In a survey boat, one support on each side stands on a stringer of the moulded HDPE hull and carries a 4.7 kg battery in its cradle and one side of two equipment trays, so that no screw enters the hull's bottom; 120 are needed a year, for a bilge that may be wet. Measured aft from the first screw, M6 screws come down through 3 mm sheet at 0, 70, 137, 383, 452 and 486, two straps of 25 x 1.2 pass under the cradle at 205 and 315, and the forward tray needs support to at least 140 ahead. The stringer's crown is 39 wide and starts 170 ahead; it is even as far as 440 and falls away from 458.

HDPE is cheap and welds to the hull. The strip is routed from plate, 32 wide, which leaves about 3.5 of crown on each side for a weld bead. It runs from 150 ahead of the first screw to 12 past the last.

Bare HDPE holds a thread poorly, so each screw gets a self-tapping M6 insert, 10 across and 14 long, in a hole of 8.5. That sets the height at 15. The last 58 of the underside is cut back by 1, to pass over the stringer's uneven end, and the 14 that remain still hold the insert.

Two ways across the top, 30 wide and 3 deep, let the straps slide under a cradle that is already screwed down. The relief is cut first; then the strip is turned over for holes, ways and outline.

CAD program (FreeCAD, mm):

```python
"""Floor bearer. Welded onto a stringer, it takes the screws of trays and cradle, so that none of them enters the hull's bottom. Its tail is relieved over the stringer's uneven end. y runs aft, and the first screw is at y = -50."""

import FreeCAD as App
import Part
from FreeCAD import Vector

SIDES = (1, -1)
WELL_Y = 210
POCKET_D = 8.5
BEARER_Y, BEARER_W, BEARER_H, BEARER_RELIEF, STRAP_WAY = (-200, 448), 32, 15, (58, 1), (30, 3)
FORE_TRAY_SCREWS = (-50, 20)
AFT_TRAY_SCREWS = (402, 436)
CRADLE_PITCH = 246
STRAP_PITCH = 110
BEARER_HOLES = [*FORE_TRAY_SCREWS, *(WELL_Y - e * CRADLE_PITCH / 2 for e in SIDES), *AFT_TRAY_SCREWS]
STRAP_WAYS = [WELL_Y + e * STRAP_PITCH / 2 for e in SIDES]

bearer = Part.makeBox(BEARER_W, BEARER_Y[1] - BEARER_Y[0], BEARER_H, Vector(-BEARER_W / 2, BEARER_Y[0], 0))
holes = [Part.makeCylinder(POCKET_D / 2, BEARER_H + 2, Vector(0, y, -1)) for y in BEARER_HOLES]
straps = [
    Part.makeBox(BEARER_W, *STRAP_WAY, Vector(-BEARER_W / 2, y - STRAP_WAY[0] / 2, BEARER_H - STRAP_WAY[1]))
    for y in STRAP_WAYS
]
relief = Part.makeBox(BEARER_W, *BEARER_RELIEF, Vector(-BEARER_W / 2, BEARER_Y[1] - BEARER_RELIEF[0], 0))

result = bearer.cut(holes + straps + [relief]).removeSplitter()
Part.show(result)
```
